This is the middle section of a micro servo's case; it holds the motor and the inner ends of the gear shafts. We need 40,000 a year, from tools without slides.

Datum: output axis x = y = 0, servo underside z = 0.
- Covers meet it at z = 4 and z = 16, outline 23.2 x 12.5 mm, centred at x = -5.4. Four 1.2 mm screws pass through at x = 4.35 and -15.15, y = ±4.4.
- Motor: axis x = -11.6, 10 mm across y, 8 mm over flats across x, front face at z = 14.9, nose 4 x 0.8 mm. It enters from below.
- Gear pin, 1 mm: x = -6, foot at z = 12.15, side load about 10 N.
- Output shaft, 1.2 mm, turning: foot at z = 14, its end face 1 mm across. Fitting the wheel pushes it inward; allow 30 N.
- First gear, 9.66 mm across, on the pin: underside z = 16.15. Second gear, on the shaft: z = 17.3.
- Circuit board: top at z = 3.8, pushed upward by a screwdriver.
- Three 1.2 mm wires leave at the +x end, just above z = 4.

A box open downward, with a deck under the gears, takes everything in one straight pull. I mould it in ABS with 1.1 mm walls and 0.6 degree draft.

The motor's nose presses lightly into the deck. A cross rib and a pad, each 0.05 mm clear, hold its flats against turning.

The pin sits in a boss 3.95 mm deep, bored 0.01 mm under size. The output shaft runs in a blind bore with 0.05 mm play. Its floor takes the push: 30 N over 0.79 mm² is 38 MPa, close to what ABS bears, but only for a moment. A cross of 1.3 mm ribs under the deck carries it to the walls. Both bosses rise to 0.05 mm below their gears and act as thrust faces; the shaft's boss is cut back round the first gear.

Two ribs reach down to z = 4 and back up the board. A notch 1 mm high squeezes the 1.2 mm wires against the bottom cover, which relieves the solder joints. Small tapered lugs on top locate the gear cover.

CAD program (CadQuery, mm):

```python
"""Middle case."""

import cadquery as cq

DRAFT = 0.6
PRESS, PIN_PRESS = 0.03, 0.01  # interference on the diameter: of the motor's nose, and of the gear pin
CASE_LENGTH, CASE_WIDTH, CASE_CORNER, WALL = 23.2, 12.5, 0.8, 1.1
CASE_X = -5.4  # middle of the case, from the output axis
LOWER_SEAM = 4
UPPER_SEAM = 16
LEAD_IN = 0.3
ROOF = 1.1  # the middle case's deck and the gear cover's top
DECK_UNDER = UPPER_SEAM - ROOF
CASE_SCREW_INSET = 1.85
CASE_SCREW_HOLE = 1.35
CASE_SCREWS = [(CASE_X + i * (CASE_LENGTH / 2 - CASE_SCREW_INSET), j * (CASE_WIDTH / 2 - CASE_SCREW_INSET)) for i in (1, -1) for j in (1, -1)]
LUG_LENGTH, LUG_THICK, LUG_HEIGHT, LUG_PLAY, LUG_TAPER = 2, 0.9, 0.8, 0.04, 8  # the lugs on top that locate the gear cover
TOP_LUGS_X = (1.2, -12)
RIB_THICK, RIB_FOOT, MOTOR_PAD, MOTOR_PLAY = 1.3, 9, (1, 3), 0.05  # the motor's pocket
WEB_FOOT, KEEPER_X, KEEPER_REACH = 12, -2.4, 0.7  # the ribs under the deck, and the two that keep the board down
STAGES = [(0.2, 9, 47, 0.5, 2.34, 9.66), (0.25, 11, 37, 0.6, 3.48, 9.62), (0.25, 12, 35, 0.65, 3.74, 9.36), (0.3, 10, 29, 0.6, 3.87, 9.42)]
CENTRES = [5.6, 6, 6, 6]
PIN_X = -CENTRES[-1]
MOTOR_X = PIN_X - CENTRES[0]
PIN_D = 1
PIN_LENGTH = 14
PIN_FOOT = 12.15
PIN_BOSS_D = 2.8
PIN_LEAD_IN = 0.1
SHAFT_D, SHAFT_LENGTH, SHAFT_FOOT, SHAFT_BOSS_D, BORE_PLAY = 1.2, 10, 14, 3.6, 0.05  # the output's steel shaft
FIRST_LEVELS = (16.15, 17.05, 18.55)
SECOND_LEVELS = (17.3, 18.35, 20.65)
THRUST_GAP = 0.05
GEAR_ROOM = 0.17
MOTOR_FLATS = 8
MOTOR_NOSE = (4, 0.8)
BOARD_WIDTH = 8.8
WIRE_PITCH = 1.27
WIRE_NOTCH = 1


def case_outline(length, width, inset=0.0):
    return cq.Sketch().rect(length - 2 * inset, width - 2 * inset).vertices().fillet(CASE_CORNER - inset / 2)


def level(z, x=0):
    return cq.Workplane("XY", origin=(x, 0, z))


pocket = MOTOR_FLATS / 2 + MOTOR_PLAY
case = level(LOWER_SEAM, CASE_X).placeSketch(case_outline(CASE_LENGTH, CASE_WIDTH)).extrude(UPPER_SEAM - LOWER_SEAM, taper=DRAFT)
case = case.cut(
    level(LOWER_SEAM, CASE_X).placeSketch(case_outline(CASE_LENGTH, CASE_WIDTH, WALL)).extrude(DECK_UNDER - LOWER_SEAM, taper=DRAFT)
)

# A cross rib and a pad take the motor's flats.
case = case.union(
    level(DECK_UNDER, MOTOR_X + pocket + RIB_THICK / 2).rect(RIB_THICK, CASE_WIDTH - WALL).extrude(RIB_FOOT - DECK_UNDER, taper=DRAFT)
)
case = case.union(
    level(DECK_UNDER, MOTOR_X - pocket - MOTOR_PAD[0] / 2).rect(*MOTOR_PAD).extrude(RIB_FOOT - DECK_UNDER, taper=DRAFT)
)

# A cross of ribs carries the two bosses, and the wheel's inward thrust, to the walls.
web_length = CASE_X + (CASE_LENGTH - WALL) / 2 - PIN_X
case = case.union(
    level(DECK_UNDER, PIN_X + web_length / 2).rect(web_length, RIB_THICK).extrude(WEB_FOOT - DECK_UNDER, taper=DRAFT)
)
case = case.union(level(DECK_UNDER).rect(RIB_THICK, CASE_WIDTH - WALL).extrude(WEB_FOOT - DECK_UNDER, taper=DRAFT))

# Two ribs on the walls back the board up against the trimming screwdriver.
keeper = BOARD_WIDTH / 2 - KEEPER_REACH
keeper_end = (CASE_WIDTH - WALL) / 2
case = case.union(
    level(DECK_UNDER, KEEPER_X)
    .pushPoints([(0, j * (keeper + keeper_end) / 2) for j in (-1, 1)])
    .rect(RIB_THICK, keeper_end - keeper)
    .extrude(LOWER_SEAM - DECK_UNDER, taper=DRAFT)
)

# The gear pin's boss stands out above the deck as the first gear's thrust face.
case = case.union(
    level(PIN_FOOT - ROOF, PIN_X).circle(PIN_BOSS_D / 2).extrude(FIRST_LEVELS[0] - THRUST_GAP - PIN_FOOT + ROOF)
)
case = case.cut(level(PIN_FOOT, PIN_X).circle((PIN_D - PIN_PRESS) / 2).extrude(PIN_LENGTH))

# The output's inner bearing. Its floor takes an inward push on the wheel; its top, eased round the first gear, carries the second gear.
case = case.union(
    level(SHAFT_FOOT - THRUST_GAP - ROOF).circle(SHAFT_BOSS_D / 2).extrude(DECK_UNDER - SHAFT_FOOT + THRUST_GAP + ROOF)
)
bearing_height = SECOND_LEVELS[0] - THRUST_GAP - UPPER_SEAM
case = case.union(
    level(UPPER_SEAM)
    .circle(SHAFT_BOSS_D / 2)
    .extrude(bearing_height)
    .cut(level(UPPER_SEAM, PIN_X).circle(STAGES[0][-1] / 2 + GEAR_ROOM).extrude(bearing_height))
)
case = case.cut(level(SHAFT_FOOT - THRUST_GAP).circle((SHAFT_D + BORE_PLAY) / 2).extrude(SHAFT_LENGTH))
for x, d, top in ((PIN_X, PIN_D - PIN_PRESS, FIRST_LEVELS[0]), (0, SHAFT_D + BORE_PLAY, SECOND_LEVELS[0])):
    case = case.cut(
        cq.Workplane(obj=cq.Solid.makeCone(d / 2, d / 2 + PIN_LEAD_IN, LEAD_IN, pnt=cq.Vector(x, 0, top - THRUST_GAP - LEAD_IN)))
    )

inset = WALL + LUG_PLAY + LUG_THICK / 2
case = case.union(
    level(UPPER_SEAM)
    .pushPoints([(x, j * (CASE_WIDTH / 2 - inset)) for x in TOP_LUGS_X for j in (-1, 1)])
    .rect(LUG_LENGTH, LUG_THICK)
    .extrude(LUG_HEIGHT, taper=LUG_TAPER)
)
case = case.union(
    level(UPPER_SEAM)
    .pushPoints([(CASE_X + i * (CASE_LENGTH / 2 - inset), 0) for i in (-1, 1)])
    .rect(LUG_THICK, LUG_LENGTH)
    .extrude(LUG_HEIGHT, taper=LUG_TAPER)
)

case = case.cut(level(DECK_UNDER, MOTOR_X).circle((MOTOR_NOSE[0] - PRESS) / 2).extrude(ROOF))
case = case.cut(level(LOWER_SEAM).pushPoints(CASE_SCREWS).circle(CASE_SCREW_HOLE / 2).extrude(UPPER_SEAM - LOWER_SEAM))

# The lead's insulation is squeezed between this notch and the bottom cover's rim.
case = case.cut(
    level(LOWER_SEAM, CASE_X + (CASE_LENGTH - WALL) / 2).box(2 * WALL, 3 * WIRE_PITCH, WIRE_NOTCH, centered=(True, True, False))
)

result = case
```
